This robot forearm, 400 a year, rolls about its long axis in brass grit and carries 35 kg hung 664 mm ahead of its rear face. In mm from where the axis meets that face (x forward), it mates with a hub (90 pilot, eight M6 on 126), a 40-bore cable tube along the axis to x 204, and a wrist at x 384 (M6 at y −123, z ±58 and y −26, z ±55; 6 mm dowels at y −26, z ±24). Two oiled 40 mm gears reach 30 back from the wrist at y −102, z 28 and −22, driven from a shaft in a 32 mm bearing at y −70, z 29 and a 60 mm square motor at y −70, z −24, while a second motor's bracket sits at x 275, y −34, z 27, and both motors must be removable. It also holds an M12x1 air union, facing forward at x 330, y 16, and has pads for added equipment on both flat sides, each with an M6 thread at x 42, y −18.

The payload gives 343 N × 0.664 m = 228 N m at the rear face. Bent edgewise, the two long walls see 228 N m / (2 × 5 × 169² / 6 mm³) = 5 MPa. Weight at the end of an arm is costly, so it's aluminium with 5 mm walls.

A hollow shape with inner seats calls for a casting. At 400 a year, sand with a pack of cores suits it. Machined faces carry 3 mm of stock, and the sides towards positive and negative y have 2.2 mm of draft from the parting line. Without it the nose's face towards negative y, 130 mm high, would stand parallel to the draw and drag sand along with the pattern. So would the machined faces at the hub, the wrist and the lid, so their stock grows to 5.2 mm at that line. With its gear room milled from the solid, the nose would be cast as a lump 47 mm thick beside 5 mm walls. It could shrink porous there and leak oil, so a core shapes the gear room and the shaft's bearing bore too, and leaves 3 to 6 mm to mill. Beside that room, towards positive y, over 30 mm stays solid. A feeder on the wrist's face supplies it, and its stub is milled off with the stock. The casting is also impregnated, to close what pores remain.

The side towards negative y is open under a lid with six M5 screws, so both motors go in and out there. A cast bridge inside carries the bracket's machined face.

The nose has a gear room 31 mm deep, which clears the gears' 30 mm. A solid wall behind it holds the motor pilot, the shaft's bearing and a seal, and keeps the oil out of the cable space. The square motor's four screws pass through this wall outside the motor's O-ring, so each needs a sealing washer under its head. They are reached from the wrist's end, so the wrist comes off before that motor does.

The model, in CadQuery:

```python
"""Forearm. The rear face stands at x 316 here, so take 316 off to get the brief's x; y and z are the same."""

import math
import cadquery as cq

STOCK = 3
LEAD = 0.5
PITCH = {3: 0.5, 4: 0.7, 5: 0.8, 6: 1, 8: 1.25, 10: 1.5, 12: 1.75, 16: 2}
CLEAR = {3: 3.4, 4: 4.5, 5: 5.5, 6: 6.6, 8: 9, 10: 11, 12: 13.5, 16: 18}
HEAD = {3: 5.5, 4: 7, 5: 8.5, 6: 10, 8: 13, 10: 16, 12: 18, 16: 24}
THIN_GROOVE = 1.2
CENTRE = ((0, 0),)


def polar(r, angle, about=(0, 0)):
    return about[0] + r * math.cos(math.radians(angle)), about[1] + r * math.sin(math.radians(angle))


def circle_of(pcd, count, start=0):
    return [polar(pcd / 2, start + 360 * k / count) for k in range(count)]


def corners(w, h, about=(0, 0)):
    return [(about[0] + i * w / 2, about[1] + j * h / 2) for i, j in ((1, 1), (-1, 1), (-1, -1), (1, -1))]


def flipped(spots):
    """The same pattern on the mating face."""
    return [(u, -v) for u, v in spots]


def face(way, x=0, y=0, z=0):
    """A face that looks along way. Its own axes are x y on +z, x z on -y, y z on +x; the opposite faces flip the second."""
    normal = [(1 if way[0] == "+" else -1) * (way[1] == a) for a in "xyz"]
    return cq.Plane((x, y, z), (0, 1, 0) if way[1] == "x" else (1, 0, 0), tuple(normal))


HAND_MOTOR_PILOT, HAND_MOTOR_PCD = 50, 70
WRIST_MOTOR_SHOULDER = 4
HUB_SCREWS = circle_of(126, 8, 22.5)
HUB_PILOT = 90
HUB_PILOT_L = 4
GUIDE_FLANGE_T = 3
PINION_TEETH, WHEEL_TEETH = 26, 38  # module 1
SPUR_CENTRES = (PINION_TEETH + WHEEL_TEETH) / 2
CASE_H = 31
MOTOR_SEAT = 41
WHEEL_ROOM, PINION_ROOM = 43, 31
QUILL_Y = -102
EAR_REACH = 25.5
EAR_ANGLE = -60
J5_QUILL = (QUILL_Y, 28)
J6_QUILL = (QUILL_Y, -22)
QUILL_SCREWS = circle_of(2 * EAR_REACH, 2, EAR_ANGLE)
QUILLS = flipped([J5_QUILL, J6_QUILL])  # as seen on the wrist's face
QUILL_HEADS, HEAD_RELIEF = [(u + du, v + dv) for u, v in QUILLS for du, dv in QUILL_SCREWS], 2  # screw heads in the wrist's face; a thicker shim in the wrist lifts them out of it
J5_SHAFT, J6_MOTOR_AT = polar(SPUR_CENTRES, 2, J5_QUILL), polar(SPUR_CENTRES, -3, J6_QUILL)
BRIDGE_Y = -34
BRIDGE_SCREWS = corners(14, 28, (591, 27))
BRIDGE_DOWELS = [(579, 27), (604, 27)]
FOREARM_X, NOSE_X, FOREARM_WALL, LID_Y, LID_END = 316, 700, 5, -107, 649
CROWN = 2.2  # draft from the parting line
CREST = STOCK + CROWN  # stock at the parting line, on machined faces that stand along the draw
FOREARM_ROWS = [(324, -72, 62, 61, 22), (368, -127, 62, 61, 22), (600, -127, 62, 61, 22), (656, -127, -4, 61, 22), (684, -132, -9, 65, 8), (NOSE_X + CREST + 1, -132, -13.7, 65, 8)]  # x, y0, y1, half height, corner
FOREARM_HOLLOW = [(x, y0, y1, 61 - FOREARM_WALL, 22 - FOREARM_WALL) for x, y0, y1 in ((334, -76, 57), (370, -122, 57), (598, -122, 57), (653, -122, -9), (656, -122, -10))]
FOREARM_PADS, PAD_Z = [(360, 0, 42, 58), (527, -20, 54, 84), (440, -80, 10, 42), (562, -85, 10, 32), (672, -58, 28, 44)], 66  # x, y, length, width
PAD_THREAD, PAD_PILOT, PAD_HOLES = [(358, -18)], [(534, -46)], [(530, 6), (440, -66), (562, -78), (672, -58)]
LID_SCREWS = [(x, z) for x in (378, 470, 628) for z in (-52, 52)]
AIR_OUTLET, SIDE_HOLES = (646, 16, 0), [(330, -52), (666, -92)]
NOSE_PLUG = face("+y", 678, -11, -24)  # fills, vents or drains the gear room, as the forearm is rolled
OUTER_SCREWS, INNER_SCREWS, WRIST_DOWELS = ([(y, z), (y, -z)] for y, z in ((-123, 58), (-26, 55), (-26, 24)))  # the outer pair goes in from the forearm's side


def outline(on, points):
    """A closed wire through corners (u, v), rounded where they are (u, v, radius)."""
    spots, stops = [cq.Vector(p[0], p[1]) for p in points], []
    for k, p in enumerate(points):
        corner = spots[k]
        if len(p) < 3:
            stops.append([corner])
            continue
        a, b = (corner - spots[k - 1]).normalized(), (spots[(k + 1) % len(spots)] - corner).normalized()
        half = a.getAngle(b) / 2
        back = p[2] * math.tan(half)
        middle = corner + (b - a).normalized() * (p[2] / math.cos(half) - p[2])
        stops.append([corner - a * back, middle, corner + b * back])
    wire = cq.Workplane(on).moveTo(stops[0][0].x, stops[0][0].y)
    for k, stop in enumerate(stops):
        if k:
            wire = wire.lineTo(stop[0].x, stop[0].y)
        if len(stop) == 3:
            wire = wire.threePointArc(stop[1], stop[2])
    return wire.close()


def panel(u0, u1, v0, v1, r=0):
    return [(u, v, r) if r else (u, v) for u, v in ((u0, v0), (u1, v0), (u1, v1), (u0, v1))]


def discs(on, d, amount, spots=CENTRE):
    return cq.Workplane(on).pushPoints(spots).circle(d / 2).extrude(amount)


def spun(on, points, spots):
    """Revolves corners (radius, height) about the plane's normal, at each spot."""
    tool = outline("XZ", points).revolve(360, (0, 0, 0), (0, 1, 0)).val()
    return cq.Workplane(on).pushPoints(spots).eachpoint(lambda loc: tool.moved(loc), True)


def recess(on, d, depth, spots=CENTRE, over=0):
    return spun(on, [(0, over), (d / 2, over), (d / 2, -depth), (0, -depth)], spots)


def seat(on, d, depth, spots=CENTRE):
    """An H7 bore with its lead-in."""
    r = d / 2
    return spun(on, [(0, 0), (r + LEAD, 0), (r, -LEAD), (r, -depth), (0, -depth)], spots)


def drilled(on, d, depth, spots=CENTRE):
    r = d / 2
    return spun(on, [(0, 0), (r, 0), (r, -depth), (0, -depth - r * math.tan(math.radians(20)))], spots)


def stepped(on, d, depth, drill, deep, spots):
    """A finished hole and the deeper drill that starts it."""
    r = drill / 2
    return spun(on, [(0, 0), (d / 2, 0), (d / 2, -depth), (r, -depth), (r, -deep), (0, -deep - r * math.tan(math.radians(20)))], spots)


def reamed(on, d, depth, spots=CENTRE):
    return stepped(on, d, depth, d - 0.2, depth + 2, spots)


def tapped(on, d, depth, spots=CENTRE, pitch=0):
    pitch = pitch or PITCH[d]
    return stepped(on, d, depth, round(d - pitch + 0.001, 1), depth + 3 * pitch, spots)


def motor_screws(pcd, about=(0, 0)):
    return [polar(pcd / 2, 45 + 90 * k, about) for k in range(4)]


def mesh_room(on, amount, stock=0):
    """The room for wheels and their pinions, or its core, which leaves stock to mill."""
    room = discs(on, WHEEL_ROOM - 2 * stock, amount, [J5_QUILL, J6_QUILL])
    for a, b, width in ((J5_QUILL, J5_SHAFT, PINION_ROOM), (J6_QUILL, J6_MOTOR_AT, PINION_ROOM), (J5_QUILL, J6_QUILL, 40)):
        width -= 2 * stock
        du, dv = b[0] - a[0], b[1] - a[1]
        slot = (
            cq.Workplane(on)
            .pushPoints([(a[0] + du / 2, a[1] + dv / 2)])
            .slot2D(math.hypot(du, dv) + width, width, math.degrees(math.atan2(dv, du)))
            .extrude(amount)
        )
        room = room.union(slot)
    return room


def ruled_loft(wires):
    return cq.Workplane(obj=cq.Solid.makeLoft([w.val() for w in wires], True))


def limb(rows):
    return ruled_loft([
        outline(face("+x", x), [(y0, -half, corner), (y1 - CROWN, -half, corner), (y1, 0), (y1 - CROWN, half, corner), (y0, half, corner), (y0 - CROWN, 0)])
        for x, y0, y1, half, corner in rows
    ])


def forearm_outside():
    part = limb(FOREARM_ROWS)
    hub = [(FOREARM_X - CREST - 1, 0), (FOREARM_X - CREST - 1, 74), (332, 74, 6), (346, 56), (346, 0)]
    part = part.union(outline("XY", hub).revolve(360, (0, 0, 0), (1, 0, 0)))
    ends = [(FOREARM_X - STOCK, -75), (NOSE_X + STOCK, -75), (NOSE_X + CREST, 0), (NOSE_X + STOCK, 75), (FOREARM_X - STOCK, 75), (FOREARM_X - CREST, 0)]
    part = part.intersect(outline(face("-y", y=80), ends).extrude(220))  # draft on both ends; the foundry adds the feeder on the wrist's
    for x, y, length, width in FOREARM_PADS:
        for side, z in (("+z", PAD_Z - 8), ("-z", 8 - PAD_Z)):
            part = part.union(outline(face(side, x, y, z), panel(-length / 2, length / 2, -width / 2, width / 2, 4)).extrude(8, taper=5))
    x, y, z = AIR_OUTLET
    part = part.union(discs(face("+x", x - 24, y, z), 26, 24 + STOCK))
    lid_opening = ruled_loft([
        outline(face("+z", z=z), panel(300, LID_END + 1 - stock, -150, LID_Y - stock))
        for z, stock in ((-70, STOCK), (0, CREST), (70, STOCK))
    ])
    return part.cut(lid_opening)


def forearm_room():
    lid_bosses = (
        cq.Workplane(face("-y", y=LID_Y + 7.5))
        .pushPoints([(x, z + math.copysign(5, z)) for x, z in LID_SCREWS])
        .slot2D(24, 14, 90)
        .extrude(50)
    )
    sill = outline(face("+z", z=-60), panel(LID_END - 7, 670, -130, LID_Y + 5)).extrude(120)
    bridge = outline(face("+z", z=-60), panel(574, 610, BRIDGE_Y - STOCK, BRIDGE_Y + 13, 3)).extrude(120)
    x, y, z = AIR_OUTLET
    part = (
        limb(FOREARM_HOLLOW)
        .cut(lid_bosses)
        .cut(sill)
        .cut(bridge)
        .cut(discs(face("+x", 639), 40, 24, [J5_SHAFT]))
        .cut(discs(face("+x", x - 24, y, z), 25, 30))
    )
    for z in (-60, 48):
        part = part.cut(discs(face("+z", z=z), 16, 12, PAD_THREAD))
    core_face = face("+x", NOSE_X - CASE_H + STOCK)
    gear_core = mesh_room(core_face, 40, stock=STOCK).union(discs(core_face, 52 - 2 * STOCK, 40, [J6_MOTOR_AT]))
    return (
        part.union(discs(face("+x", 290), 80, 50))
        .union(gear_core)
        .union(discs(face("+x", NOSE_X - CASE_H - 19 + STOCK), 32 - 2 * STOCK, 57, [J5_SHAFT]))  # drive shaft bearing
    )


FOREARM_FACE, GEAR_FACE, LID_FACE = face("-x", FOREARM_X), face("+x", NOSE_X), face("-y", y=LID_Y)
BRIDGE_FACE, CASE_FLOOR = face("-y", y=BRIDGE_Y), face("+x", NOSE_X - CASE_H)
J6_MOTOR_SCREWS = motor_screws(HAND_MOTOR_PCD, J6_MOTOR_AT)
WRIST_GRIP = 12
FOREARM_CUTS = [
    # hub face, pilot and screws
    discs(FOREARM_FACE, 152, CREST + 1),
    seat(FOREARM_FACE, HUB_PILOT, HUB_PILOT_L + GUIDE_FLANGE_T),
    tapped(FOREARM_FACE, 6, 12.5, HUB_SCREWS),
    # lid face and screws
    outline(LID_FACE, panel(330, LID_END + 1, -76, 76, 10.5)).extrude(26),
    tapped(LID_FACE, 5, 11, LID_SCREWS),
    # bracket face, screws and dowels
    outline(BRIDGE_FACE, panel(562, 620, -6, 55, 10.5)).extrude(STOCK + 1),
    tapped(BRIDGE_FACE, 5, 15, BRIDGE_SCREWS),
    reamed(BRIDGE_FACE, 4, 6, BRIDGE_DOWELS),
    # wrist face and gear room
    outline(GEAR_FACE, panel(-135, -10, -68, 68)).extrude(CREST + 1),
    mesh_room(CASE_FLOOR, CASE_H),
    recess(GEAR_FACE, HEAD[6] + 4, HEAD_RELIEF, flipped(QUILL_HEADS[::3])),  # the inner two heads stand in the gear room
    # J6 motor: screw ways, pilot way, pilot, face, O-ring and screws
    recess(GEAR_FACE, 10, CASE_H + 2, J6_MOTOR_SCREWS),
    recess(GEAR_FACE, 52, CASE_H, [J6_MOTOR_AT]),
    seat(CASE_FLOOR, HAND_MOTOR_PILOT, 14, [J6_MOTOR_AT]),
    outline(face("+x", NOSE_X - MOTOR_SEAT - 4, *J6_MOTOR_AT), panel(-33.5, 33.5, -33.5, 33.5, 19)).extrude(4),
    discs(face("+x", NOSE_X - MOTOR_SEAT + THIN_GROOVE - 4, *J6_MOTOR_AT), HAND_MOTOR_PILOT + 4, 4),
    drilled(face("+x", NOSE_X - CASE_H - 2), CLEAR[5], 9, J6_MOTOR_SCREWS),
    # drive shaft: bearing way, bearing, circlip groove, seal and way
    recess(GEAR_FACE, 34, CASE_H, [J5_SHAFT]),
    seat(CASE_FLOOR, 32, 19, [J5_SHAFT]),
    discs(face("+x", NOSE_X - MOTOR_SEAT + WRIST_MOTOR_SHOULDER, *J5_SHAFT), 33.7, 1.3),  # DIN 472
    seat(face("+x", NOSE_X - CASE_H - 19), 28, 8, [J5_SHAFT]),
    drilled(face("+x", NOSE_X - CASE_H - 27), 20, 4, [J5_SHAFT]),
    # wrist screws, their notches, and dowels
    tapped(GEAR_FACE, 6, 15, INNER_SCREWS),
    drilled(GEAR_FACE, CLEAR[6], WRIST_GRIP + 1, OUTER_SCREWS),
    *(
        outline(face(side, NOSE_X - WRIST_GRIP, y, z - math.copysign(5.5, z)), panel(-44, 0, -13, 13, 3.5)).extrude(5.5 + 12)
        for side, (y, z) in zip(("+z", "-z"), OUTER_SCREWS)
    ),
    reamed(GEAR_FACE, 6, 9, WRIST_DOWELS),
    # oil plug and air outlet
    recess(NOSE_PLUG, 16, 0, over=5),
    tapped(NOSE_PLUG, 10, 10, pitch=1),
    drilled(NOSE_PLUG, 9, 36),
    recess(face("+x", *AIR_OUTLET), 22, 0, over=STOCK + 1),
    tapped(face("+x", *AIR_OUTLET), 12, 26, pitch=1),
]
# equipment threads, pilots, pin holes and side holes
for pads, seen in ((face("+z", z=PAD_Z), list), (face("-z", z=-PAD_Z), flipped)):
    FOREARM_CUTS += [
        tapped(pads, 6, 12, seen(PAD_THREAD)),
        recess(pads, 12, 5, seen(PAD_PILOT)),
        drilled(pads, 5, 5, seen(PAD_HOLES)),
        drilled(pads, 5, 8, seen(SIDE_HOLES)),
    ]

tools = cq.Workplane().newObject([tool for cut in FOREARM_CUTS for tool in cut.vals()])
result = forearm_outside().cut(forearm_room()).cut(tools)
```
